Inside each large robot joint, the wires need a guard where they pass through the spinning motor shaft. The guard turns with the joint's output and also carries its angle to an encoder at the far end.

Heights are from the output's seat face. The output flange has a 15 mm bore from -1.5 to 5. The hollow shaft, bore 17, runs at up to 3030 rpm from 5.5 to 109. A 15 mm bore ball bearing sits at 110 to 114 and must slide off when the motor is lifted out. Above it an encoder ring, bore 15, ends at 119.5 and is held by a set screw that bites at 117.2. Plastic bushes, 12 mm outside and 10 inside, with 18 mm collars, press into both ends. The upper one goes 6 deep from 119.5, and is pulled out before the ring and the bearing come off. The lower one's collar lies on the output flange at -2.5, under a 1 mm shoulder on which the tube stands, so it goes 5 deep into the tube.

Two 2.5 mm wires and a 1.8 mm lead with ferrules pass through and twist by ±175°. 900 a year.

Everything outside wants 15 mm: flange, bearing and encoder ring. Drawn 15 mm tube may be 0.1 under size, too small to grind to a true 14.96. So I start from 16 × 2.5 stainless 304 tube, which has the same 11 mm bore, sawn to 121 mm, and turn and grind it to 14.96. That leaves 0.04 on the diameter, enough for adhesive in the flange and for the bearing to slide off. Stainless won't rust under that bearing and seize it.

The encoder ring's set screw raises a burr at 117.2, and the bearing has only 0.02 mm a side to slide over it, so on a plain tube it could jam there. A groove 0.2 mm deep all round, from 116.2 to 118.2, keeps the burr below the surface. About 1.3 mm of wall remains there, with the bush behind it.

The motor shaft spins round the tube with (17 - 14.96) / 2, or 1 mm, of clearance all round.

The leads take 2.5 + 2.5 + 1.8, or 6.8 mm, side by side. The 11 mm bore, and the bushes' 10 mm, let them and their ferrules through with room to twist. At each end it is reamed to 12 mm for 7 mm, one more than the upper bush goes in and two more than the lower, with a small lead-in. About 1.5 mm of wall remains there, and 1.3 under the groove, enough for a pressed plastic bush. The wires then touch plastic at both mouths and never a cut steel edge.

The part in FreeCAD (millimetres):

```python
"""Large cable tube."""

import FreeCAD as App
import Part
from FreeCAD import Vector

SLIP = 0.04  # off a pilot's diameter
FINE_LEAD = 0.3
bearing = (25, 37, 7)
case_top = 83
tube = (15, 11)
bush = (10, 12, 7, 18)
pillar = 27
PILOT_DEPTH = 2.5
PLATE_PILOT = 2
PLATE_LIP = 2
TUBE_SHOULDER = 1
WASHER_ROOM = 1.5
ENCODER_HUB = (3, 3.5)
SCREW_GROOVE = (0.2, 2.2, 0.2)  # where the encoder ring's set screw bites: start and end above the track, and depth

tube_z = TUBE_SHOULDER - PILOT_DEPTH
rear_bearing_z = case_top - PLATE_PILOT - WASHER_ROOM
brake_z = rear_bearing_z + bearing[2] + WASHER_ROOM + PLATE_LIP
reader_z = brake_z + pillar
track_z = reader_z - 1
tube_top = track_z + ENCODER_HUB[1]


def disc(d, z0, z1):
    return Part.makeCylinder(d / 2, z1 - z0, Vector(0, 0, z0))


(start, end, depth), outside = SCREW_GROOVE, tube[0] - SLIP
body = disc(outside, tube_z, track_z + start).multiFuse([
    disc(outside - 2 * depth, track_z + start, track_z + end),  # keeps the screw's burr out of the bearing's way
    disc(outside, track_z + end, tube_top),
])
body = body.cut(disc(tube[1], tube_z - 1, tube_top + 1))

# reamed seats of the cable bushes
for z, inward in ((tube_top, Vector(0, 0, -1)), (tube_z, Vector(0, 0, 1))):
    mouth = Vector(0, 0, z)
    body = body.cut(Part.makeCylinder(bush[1] / 2, bush[2], mouth, inward))
    body = body.cut(Part.makeCone(bush[1] / 2 + FINE_LEAD, bush[1] / 2, FINE_LEAD, mouth, inward))

result = body.removeSplitter()
Part.show(result)
```
